A servo motor's encoder board has to be held square and at the right height behind the rear bearing. This part does that; 50,000 a year.

Take the bracket's machined face as z = 0, with the motor's axis as centre. A turned pilot of 30 mm diameter rises 5.5 mm from it. M2 threads are at x = ±21. A glass disc of 28 mm diameter spins at z = 6.4 to 7.4 and may shift 0.2 mm toward the board. The board carries a reading chip 1 mm deep on its near side, which must look at the disc from 1.1 to 2.1 mm away. It has 1.5 mm holes at x = ±16.8 and 2.4 mm holes at x = ±21.

Stay within 25 mm of the axis. The bracket reaches 80 °C, and the board should feel as little of that as possible. Depots must be able to lift board and holder off with the disc in place.

Height comes first. Disc face at 7.4, plus 1.6 mm of gap and a 1 mm chip, puts the board at z = 10. The chip then has 0.5 mm of range either way, which covers the 0.2 mm shift without shims.

A moulded ring in glass-filled PBT conducts little heat and keeps the board 10 mm from the bracket's face. Its bore is 30.1 mm at the foot, to centre on the pilot. It opens slightly upward, so it clears the 28 mm disc by 1 mm a side and lifts straight off.

Two bosses, 5.4 mm across, stand over the threads and take the screws' clamping force straight down. Webs 2 mm thick tie them to the ring. Where each web meets the ring, a 1.4 mm peg enters the board's hole, so pegs rather than screws set its position.

The ring's wall is about 1.5 mm. All walls have 0.6° of draft, and the mould parts at the underside.

The model, in CadQuery:

```python
"""Encoder frame. A ring that fits the bracket's pilot and lifts off past the disc; two pegs locate the board, which it holds clear of the warm metal."""

import math
import cadquery as cq

lead_in = 0.4
draft = 1
m2_clear = 2.4
rear_boss_d = 30
peg_d = 1.4
peg_h = 1.5
encoder_wall, encoder_h, encoder_play, encoder_web_t, encoder_peg_x = 1.5, 10, 0.1, 2, 16.8
encoder_screw_x = 21
encoder_boss_d = 5.4


def lean(depth, angle=draft):
    return depth * math.tan(math.radians(angle))


encoder_holes = [(encoder_screw_x, 0), (-encoder_screw_x, 0)]
encoder_pegs = [(encoder_peg_x, 0), (-encoder_peg_x, 0)]


def cones(points, r1, r2, height, z=0):
    """Upright cones at the given points, r1 at the foot and r2 at the top."""
    cone = cq.Solid.makeCone(r1, r2, height)
    return (
        cq.Workplane("XY")
        .workplane(offset=z)
        .pushPoints(points)
        .eachpoint(lambda loc: cone.moved(loc), True)
    )


inner, slope = (rear_boss_d + encoder_play) / 2, lean(encoder_h, 0.6)
outer = inner + encoder_wall
frame = (
    cq.Workplane("XZ")
    .polyline([
        (inner, lead_in),
        (inner + lead_in, 0),
        (outer + slope, 0),
        (outer, encoder_h),
        (inner + slope, encoder_h),
    ])
    .close()
    .revolve(360, (0, 0, 0), (0, 1, 0))
)

web = cq.Sketch().rect(encoder_screw_x - inner - 2.4, encoder_web_t).vertices().fillet(0.2)
for side in (-1, 1):
    frame = frame.union(
        cq.Workplane("XY", origin=(side * ((encoder_screw_x + inner) / 2 - 0.6), 0, 0))
        .placeSketch(web)
        .extrude(encoder_h, taper=0.6)
    )

frame = (
    frame
    .union(cones(encoder_holes, encoder_boss_d / 2, encoder_boss_d / 2 - slope, encoder_h))
    .cut(cones(encoder_holes, m2_clear / 2 - slope, m2_clear / 2, encoder_h))
    .union(cones(encoder_pegs, peg_d / 2, peg_d / 2 - lean(peg_h, 2), peg_h, z=encoder_h))
)

result = frame
```
